In every joint of a walking robot, this piece passes the torque of a servo's metal horn to a printed link. Datum: the shaft's axis and the horn's outer face.
- Horn: aluminium disc, 20 mm across, 2.5 mm thick, with four M3 threads on a 14 mm circle.
- Centre screw: M3, head 5.7 mm across. It bears on the horn and must go in after this piece is on.
- Link: flat face 3 mm outside the datum, held by three M3 screws on a 34 mm circle, 120° apart. The first lies 45° from a horn thread. The link comes off for repairs.
- The servo's case begins 5.3 mm inside the datum.
- Torque: 1.0 N m at stall, both ways.
- 18 a year.

The link has to come off without disturbing the horn, so it gets screws of its own. At 1.0 N m each of the horn's four takes 1.0 / (4 x 0.007) = 36 N, while on the 34 mm circle each of three takes 20 N. This piece makes that step.

It is a 5 mm PLA plate. A recess 2 mm deep and 20.2 mm across centres it on the horn and leaves a 3 mm web up to the link. The horn's screws are countersunk, so the link can lie flat over them. A 6 mm hole lets the centre screw's head through to bear on metal.

The three link screws go into melted-in brass inserts, which stand repeated removal better than threads in plastic. The outline has three corners, each side an arc about the opposite screw. It is printed on the link face with the recess up.

The model, in build123d:

```python
"""Horn carrier. Carries the horn under a link's head; z = 0 is the face toward the servo."""

import functools
import math
from build123d import *

M3_CLEAR = 3.4
M3_SINK = 6.8
INSERT_D = 4
PLAY = 0.2
LEAD_IN = 0.4
HORN_D = 20
HORN_CIRCLE = 14
CENTRE_HEAD_ROOM = 6
HEAD_CIRCLE = 34
HEAD_CORNER = 4.6
CARRIER_T = 5
HORN_RECESS = 2
ON_BASE = (Align.CENTER, Align.CENTER, Align.MIN)
UP = (0, 0, 1)
DOWN = (0, 0, -1)


def polar(length, angle):
    return Vector(length, 0).rotate(Axis.Z, angle)


def bosses(points, d, height, way=UP, mode=Mode.ADD):
    with Locations([Plane(tuple(p), z_dir=way).location for p in points]):
        Cylinder(d / 2, height, align=ON_BASE, mode=mode)


def drill(points, d, depth, way=DOWN):
    bosses(points, d, depth, way, Mode.SUBTRACT)


def lead_in(points, d, way=DOWN, size=LEAD_IN):
    """Chamfers the mouths of holes."""
    with Locations([Plane(tuple(p), z_dir=way).location for p in points]):
        Cone(d / 2 + size, d / 2, size, align=ON_BASE, mode=Mode.SUBTRACT)


def level(points, z):
    return [(*tuple(p)[:2], z) for p in points]


def head_screws(x=0, toward=0):
    """The three screws of a link's head at x; the first lies in the direction toward."""
    return [Vector(x, 0) + polar(HEAD_CIRCLE / 2, toward + 120 * k) for k in range(3)]


HORN_SCREWS = [polar(HORN_CIRCLE / 2, 45 + 90 * k) for k in range(4)]


@functools.cache
def head_outline():
    """The three-cornered head: each side is an arc about the opposite screw."""
    with BuildSketch() as head:
        for k, screw in enumerate(head_screws()):
            with Locations(screw):
                Circle(HEAD_CIRCLE * math.sin(math.radians(60)) + HEAD_CORNER, mode=Mode.INTERSECT if k else Mode.ADD)
        fillet(head.vertices().sort_by_distance((0, 0, 0))[-3:], HEAD_CORNER)
    return head.sketch


with BuildPart() as carrier:
    extrude(head_outline(), CARRIER_T)
    drill([(0, 0, 0)], HORN_D + PLAY, HORN_RECESS, UP)
    lead_in([(0, 0, 0)], HORN_D + PLAY, UP)
    drill([(0, 0, CARRIER_T)], CENTRE_HEAD_ROOM, CARRIER_T)
    drill(level(HORN_SCREWS, CARRIER_T), M3_CLEAR, CARRIER_T)
    lead_in(level(HORN_SCREWS, CARRIER_T), M3_CLEAR, size=(M3_SINK - M3_CLEAR) / 2)
    drill(level(head_screws(), CARRIER_T), INSERT_D, CARRIER_T)

result = carrier.part
```
